This plate is the floor of a vacuum furnace, 200 a year, and joins it to three molybdenum rods at 12.5 mm radius (0, 120, 240 degrees), whose M4 ends are 6 mm long with the first 1.5 mm relieved and the last 0.5 mm chamfered. It must centre a jacket of 39.9 mm bore and three nested tantalum foil shields, 0.15 mm thick, of 39.1, 38.3 and 37.5 mm bore, which are fixed to it. Three 1 mm tantalum tie rods pass through at 17.4 mm radius (45, 165, 285 degrees) and are fixed behind, as are three 6 mm posts round the support rods; ceramic tubes pass at the centre (3 mm), at 16.8 mm radius and 53 degrees (2.4 mm), and at 14.7 mm radius, -34.4 and -55.6 degrees (4.6 mm). Furnace and charge weigh 10 N, acting 57 mm ahead of its back face.

Four thin shells have to be centred on one piece, each at its own diameter, so the plate is turned with a stepped rim. The 39.7 mm rim guides the jacket. Above it, steps of 38.9, 38.1 and 37.3 mm each take one shield with 0.1 mm all round, and the ledge below each step carries that shield's foot. The steps are 1.2 mm high, enough to guide a foil edge and tack it.

Three steps and a 2.4 mm rim make 6 mm. That also suits the M4 rods: past relief and chamfer, 4 mm of full thread remains, one diameter.

Tantalum is chosen because shields, tie rods and posts are all welded to it, and because it stands the heat in vacuum. The holes are drilled 0.1 mm over the tie rods and tubes. They can't be much looser: the webs between the two 4.6 mm tubes, and between the 2.4 mm tube and its neighbouring tie rod, are already down to about 0.7 mm.

The part in build123d (millimetres):

```python
"""Floor plate. Its rim centres the jacket, and each step one side shield."""

from math import cos, radians
from build123d import *

ROD_R = 12.5
ROD_ANGLES = (0, 120, 240)
ROD_THREAD = 4
JACKET_D = 40.5
JACKET_T = 0.3
JACKET_BORE = JACKET_D - 2 * JACKET_T
SLIP = 0.2
PLATE_D = JACKET_BORE - SLIP
FLOOR_T, FLOOR_TOP_Z, STEP_H = 6, 150, 1.2
FLOOR_Z = FLOOR_TOP_Z - FLOOR_T
SHIELD_BORES = (39.1, 38.3, 37.5)
SHIELD_ZS = [FLOOR_TOP_Z - STEP_H * (3 - n) for n in range(3)]
TIE_ROD_D = 1
TIE_ROD_R = 17.4
TIE_ROD_ANGLES = (45, 165, 285)
FILAMENT_D = 0.7
FILAMENT_R = 15.6
RUN_STEP = 10
LEAD_ANGLE = -45
LEAD_TUBE_D = 4.6
LEAD_TUBE_ANGLES = (LEAD_ANGLE + RUN_STEP, LEAD_ANGLE - RUN_STEP)
LEAD_TUBE_R = FILAMENT_R * cos(radians(RUN_STEP / 2))
TERMINAL_D = 1
MAIN_TUBE_D = 3
LIP_TUBE_D = 2.4
TUBE_PLAY = 0.1
LIP_TC_R, LIP_TC_ANGLE = 16.8, 53


def polar(r, angle, z=0):
    return Rot(0, 0, angle) * Pos(r, 0, z)


def point(place, x=0, y=0, z=0):
    return (place * Pos(x, y, z)).position


def tube(d, bore, length, bores=1, pitch=0):
    with BuildPart() as piece:
        with BuildSketch():
            Circle(d / 2)
            with GridLocations(0, pitch, 1, bores):
                Circle(bore / 2, mode=Mode.SUBTRACT)
        extrude(amount=length)
    return piece.part


TIE_RODS = (TIE_ROD_D, [polar(TIE_ROD_R, a) for a in TIE_ROD_ANGLES])
LIP_TC = polar(LIP_TC_R, LIP_TC_ANGLE)
LAP = Pos(point(polar(-(TERMINAL_D + FILAMENT_D) / 2, LEAD_ANGLE)))  # shifts the 4.6 mm tubes inward: the leads in them are welded to the inner side of the heater filaments' ends
LEAD_TUBES = [LAP * polar(LEAD_TUBE_R, a) for a in LEAD_TUBE_ANGLES]
TUBES = [(LIP_TUBE_D, [LIP_TC]), (MAIN_TUBE_D, [polar(0, 0)]), (LEAD_TUBE_D, LEAD_TUBES)]
FLOOR_HOLES = [(d + TUBE_PLAY, places) for d, places in [TIE_RODS, *TUBES]]
ROD_PLACES = [polar(ROD_R, a) for a in ROD_ANGLES]


def pierced_disc(d, t, holes):
    with BuildPart() as disc:
        with BuildSketch():
            Circle(d / 2)
            for hole, places in holes:
                with Locations(*places):
                    Circle(hole / 2, mode=Mode.SUBTRACT)
        extrude(amount=t)
    return disc.part


with BuildPart() as plate:
    add(pierced_disc(PLATE_D, FLOOR_T, [*FLOOR_HOLES, (ROD_THREAD, ROD_PLACES)]))
    for bore, z in zip(SHIELD_BORES, SHIELD_ZS):
        with Locations((0, 0, z - FLOOR_Z)):
            add(tube(JACKET_D, bore - SLIP, FLOOR_T), mode=Mode.SUBTRACT)

result = plate.part
```
